- Closes the cable entry in the bottom of a wall-hung electrical box. The installer cuts it to suit his conduits, whose sizes and places differ from site to site.
- Datum: centre of the entry, a 340 x 100 opening in the flat bottom.
- Four M6 clinch nuts in the bottom, at ±110 along and ±62 across. The bottom is painted.
- Flat room round the entry: 426 along, between screw heads; across, 80 toward the door and 178 toward the back. From 70 toward the door, the door's edge leaves 4.5 free under the bottom.
- The conduits may hang 300 N on it.
- Metal conduit must be earthed to the box through it.
- Indoors, up to 40 °C, IP40.
- One a box, 600 a year.

Conduit layouts differ, so the plate leaves the factory without conduit holes. The installer cuts a loose flat piece on the bench, and the box itself stays whole.

- **Blank:** 388 x 144 mm, laser cut from DC01. It overlaps the opening by 24 mm at the ends and 22 mm along the sides, which closes the joint for IP40 and leaves room for the screws.
- **Thickness:** 2 mm. Suppose the conduit holes leave only 120 mm of the length. With 300 N midway between screw rows 124 mm apart, the stress is 300 x 124 / 4 / (120 x 2² / 6) = 116 N/mm², still below the 140 or so at which this steel may yield.
- **Screws:** four 7 mm holes for M6. Shared evenly, the load is 300 / 4 = 75 N a screw.
- **Finish:** powder coat, with the whole top face masked for the conduits' locknuts, and a 14 mm circle round each screw hole underneath. The box's bottom is painted, so the plate's bare top alone would not earth the conduits: the screws carry the earth from the bare circles to the clinch nuts.

The model, in FreeCAD:

```python
"""Conduit plate. The centre of the entry is at X 0, Y 90, with +Y toward the back; the top face, at Z 0, lies against the box's bottom."""

import FreeCAD as App
import Part
from FreeCAD import Vector

SHEET = 2
CONDUIT_Y, CONDUIT_OPENING = 90, (340, 100)
CONDUIT_SCREWS = [(x, CONDUIT_Y + y) for x in (-110, 110) for y in (-62, 62)]


def holes(points, d):
    return [Part.makeCylinder(d / 2, SHEET, Vector(x, y, -SHEET)) for x, y in points]


width, height = CONDUIT_OPENING[0] + 48, CONDUIT_OPENING[1] + 44
plate = Part.makeBox(width, height, SHEET, Vector(-width / 2, CONDUIT_Y - height / 2, -SHEET))
corners = [e for e in plate.Edges if abs(e.Length - SHEET) < 1e-6]
plate = plate.makeFillet(6, corners)
plate = plate.cut(holes(CONDUIT_SCREWS, 7))

result = plate
Part.show(result)
```
